Design the housing that holds a robot's drive-wheel axle in two 6202 bearings (35 mm outside, 11 wide) with a 22.1 mm sleeve between their outer rings. Measured outward from the face of the arm it bolts to, that face has a 40 mm pilot bore 3.3 deep, whose floor, open to 32 mm, can stop the inner bearing; four M5 screws on a 70 circle pass through into a gearhead. The wheel's hub begins at 46 mm, its hollow rim, 112 mm inside, at 24 mm, and a 20 mm spacer on the axle runs out to the hub. The tyre loads the axle with up to 240 N at 44 mm; the floor is mopped, and 400 housings are needed a year.

Both bearings must share one axis, so the 35 mm bore runs straight from the spigot's end to a 3 mm lip and is cut in one chucking with the spigot. The lip, open to 31 mm, stops the outer bearing and lets the spacer through. The arm's pilot floor stops the inner one: 44.3 mm of room for a 44.1 mm stack leaves 0.2 mm of float.

Turned aluminium needs no tool at this number. The spigot is 3 mm long in a 3.3 mm bore, so the 82 × 8 mm flange seats first. The nose is 46 mm across, which leaves a 5.5 mm wall and nearly 8 mm beside the screw heads. At 44 mm long it stops 2 mm short of the hub and brings the outer bearing close to the wheel. That bearing then sees 240 × 41.7 / 33.1 = 302 N, little for a 6202.

The lip leaves a gap of 5.5 mm all round the spacer, and mop water thrown up by the wheel would rust an open bearing. Both bearings are therefore sealed on both sides, 6202-2RS, which has the same size and spares the housing a seal of its own.

The part in CadQuery (millimetres):

```python
"""Bearing housing. z = 0 lies on the arm's face, and z points outward to the wheel."""

import math
import cadquery as cq

CORNERS = [(1, -1), (-1, -1), (1, 1), (-1, 1)]
CLEAR = {3: 3.4, 4: 4.5, 5: 5.5, 6: 6.6, 8: 9}
GEAR_PILOT = 40
GEAR_HOLES = 35 / math.sqrt(2)
SPIGOT, FLANGE, NOSE_D, HOUSING_L, LIP_D, LIP_T = 3, (82, 8), 46, 44, 31, 3
BEARING = (15, 35, 11)  # 6202-2RS: its own seals keep mop water out

GEAR_BOLTS = [(sx * GEAR_HOLES, sy * GEAR_HOLES) for sx, sy in CORNERS]
LEAD_IN, SPIGOT_PLAY = 0.5, 0.04

nose = (
    cq.Workplane("XY")
    .circle(NOSE_D / 2)
    .extrude(HOUSING_L)
    .faces(">Z")
    .edges()
    .chamfer(LEAD_IN)
)
flange = (
    cq.Workplane("XY")
    .circle(FLANGE[0] / 2)
    .extrude(FLANGE[1])
    .edges("%CIRCLE")
    .chamfer(LEAD_IN)
)
spigot = cq.Workplane("XY").circle((GEAR_PILOT - SPIGOT_PLAY) / 2).extrude(-SPIGOT)
bore = (
    cq.Workplane("XY", origin=(0, 0, -SPIGOT))
    .circle(BEARING[1] / 2)
    .extrude(SPIGOT + HOUSING_L - LIP_T)
)

housing = (
    flange.union(nose)
    .union(spigot)
    .cut(bore)
    .faces("<Z")
    .edges()
    .chamfer(LEAD_IN)
    .copyWorkplane(cq.Workplane("XY"))
    .circle(LIP_D / 2)
    .cutThruAll()
    .copyWorkplane(cq.Workplane("XY"))
    .pushPoints(GEAR_BOLTS)
    .circle(CLEAR[5] / 2)
    .cutThruAll()
)

result = housing
```
